- Turns fluid pressure into push on the rod of a clutch slave cylinder.
- All positions are from the tip at the pressure end, which stops on the bore's flat floor.
- Bore: 20.64 mm, honed iron.
- Spring: 16 mm across, 1.1 mm wire, solid at about 12 mm. It bears 15 mm from the tip, and its end coil must stay on the piston during assembly.
- Lip seal: sits on 14 mm diameter from 17.5 to 23 mm, lips toward the tip. It is stretched on from the tip and can pass 19.5 mm.
- Rod: 9.8 mm steel ball, centre at 29.9 mm; 7.5 mm shank, tilting 5° each way.
- Outer stop: a rubber ring of 17.5 mm bore meets the open end at 43 mm.
- Load: 1,000 N in work, 3,350 N at proof; 300,000 strokes in brake fluid.
- 50,000 a year.

Everything here is round about one axis, so I turn the piston from aluminium 6061-T6 bar and anodise it for wear against iron.

A 20 mm skirt, 0.07 mm smaller than the bore, does the guiding. The ball's centre lies within its length, so side load from a tilted rod falls inside the guide. The 10 mm socket has a round bottom close to the ball's shape, and is 18 mm deep.

The front land is 19.5 mm across. It retains the seal but leaves 0.57 mm a side for fluid to reach the lips, and its chamfer helps the seal over.

The 15 mm spigot reaches the floor before the spring is solid. It is 13 mm across, clear of the coils, with a 14 mm collar at its root. The spring's 13.8 mm bore grips that collar by 0.2 mm, so piston and spring go into the bore together.

CAD program (FreeCAD, mm):

```python
"""Piston."""

import math

import FreeCAD as App
import Part
from FreeCAD import Vector

BORE_D = 20.64
CHAMFER = 0.4
PISTON_D, PISTON_L = BORE_D - 0.07, 43
SPIGOT_D, SPIGOT_L, SPIGOT_LEAD = 13, 15, 1
CLIP_D, CLIP_L, CLIP_RAMP = 14, 1.5, 2  # the spring's end coil is pushed onto this collar
LAND_D, LAND_L, LAND_LEAD = 19.5, 2.5, 1.5
GLAND_D, GLAND_W, SOCKET_D, SOCKET_DEPTH = 14, 5.5, 10, 18
SKIRT_Z = SPIGOT_L + LAND_L + GLAND_W

r, land, gland, spigot, socket, c = PISTON_D / 2, LAND_D / 2, GLAND_D / 2, SPIGOT_D / 2, SOCKET_D / 2, CHAMFER

socket_floor = PISTON_L - SOCKET_DEPTH
socket_end = socket_floor + socket

outline = Part.makePolygon([Vector(x, 0, z) for x, z in [
    (0, socket_floor), (0, 0), (spigot - SPIGOT_LEAD, 0), (spigot, SPIGOT_LEAD), (spigot, SPIGOT_L - CLIP_L - CLIP_RAMP),
    (CLIP_D / 2, SPIGOT_L - CLIP_L), (CLIP_D / 2, SPIGOT_L), (land - LAND_LEAD, SPIGOT_L), (land, SPIGOT_L + LAND_LEAD),
    (land, SPIGOT_L + LAND_L), (gland, SPIGOT_L + LAND_L), (gland, SKIRT_Z), (r, SKIRT_Z),
    (r, PISTON_L - c), (r - c, PISTON_L), (socket + c, PISTON_L), (socket, PISTON_L - c), (socket, socket_end)]])
round_end = Part.Arc(
    Vector(socket, 0, socket_end),
    Vector(socket * math.sqrt(0.5), 0, socket_end - socket * math.sqrt(0.5)),
    Vector(0, 0, socket_floor),
).toShape()

profile = Part.Face(Part.Wire(outline.Edges + [round_end]))
piston = profile.revolve(Vector(0, 0, 0), Vector(0, 0, 1), 360)

result = piston
Part.show(result)
```
